- Closes the gap at the mouth of a telescopic column, where cloth or lint could get in.
- Datum: the column's axis, at the fixed tube's top end.
- Fixed tube: aluminium, 120 mm across flats, corners cut off by 14 mm, wall 3.5 mm.
- Sliding tube: anodised, 109 mm across flats, corners cut off by 11 mm. It passes through with a stroke of 200 mm, and its guides hold it sideways to about 0.2 mm at the mouth, at worst with the column down.
- Sliding tube's own rim: 110 mm across, glued on its top end. In the planned order of assembly it is already there when this part comes down from above.
- No load but a hand resting on it.
- It is seen from above; indoors.
- 50 a year.

The gap between the tubes is 2 mm all round, and the only fixed place to close it from is the end of the outer tube. A flat eight-sided ring does that: laser-cut from 3 mm 5052, anodised, and glued on. The tube's 3.5 mm wall is the glue's land, so no screws are needed in a wall that thin.

The opening is 109.8 mm across, which leaves 0.4 mm on each side of the sliding tube. That is twice the tube's play at the mouth, so the ring shouldn't scratch the anodising, yet it is too narrow for a fold of cloth.

Outside, the ring is 121 mm across. It stands 0.5 mm over the tube, so a small error in placing it doesn't show the sawn end.

In the planned order the ring can't be fitted: the sliding tube's own rim is 0.2 mm wider than this opening. So the two change places: this ring is glued on first, and the sliding tube's rim after it, while the column's top is still open. To part the tubes later, that rim has to come off first.

The part in build123d (millimetres):

```python
"""Lower rim. Closes the gap at a tube's top. The origin is on the column's axis, 645 below the fixed tube's top end."""

import math
from build123d import *

TUBES = {"lower": (120, 14, 260, 645), "middle": (109, 11, 464, 1014), "upper": (98, 8, 764, 1216)}  # across, corner, from, to
RIM_T, NEXT_TUBE = 3, {"lower": "middle", "middle": "upper"}
UP = (0, 0, 1)
CUT = Mode.SUBTRACT


def outline(*corners, on=Plane.XY):
    """A closed outline. A third number rounds that corner; a negative one chamfers it."""
    with BuildSketch(on) as sketch:
        Polygon(*[corner[:2] for corner in corners], align=None)
        for x, y, size in (corner for corner in corners if len(corner) > 2):
            vertex = sketch.vertices().sort_by_distance((x, y, 0))[0]
            fillet(vertex, size) if size > 0 else chamfer(vertex, -size)
    return sketch.sketch


def column_corners(stage, inset):
    across, corner = TUBES[stage][:2]
    a, b = across / 2 - inset, across / 2 - corner - inset * math.tan(math.pi / 8)
    return [(a, -b), (a, b), (b, a), (-b, a), (-a, b), (-a, -b), (-b, -a), (b, -a)]


def column_prism(stage, inset, height, mode=Mode.ADD):
    with BuildPart(mode=Mode.PRIVATE) as prism:
        extrude(outline(*column_corners(stage, inset)), height, dir=UP)
    add(prism.part, mode=mode)


stage = "lower"

with BuildPart() as rim:
    with Locations((0, 0, TUBES[stage][3])):
        column_prism(stage, -0.5, RIM_T)
        column_prism(NEXT_TUBE[stage], -0.4, RIM_T, CUT)  # too narrow for the sliding tube's own rim, which is glued on after this ring

result = rim.part
```
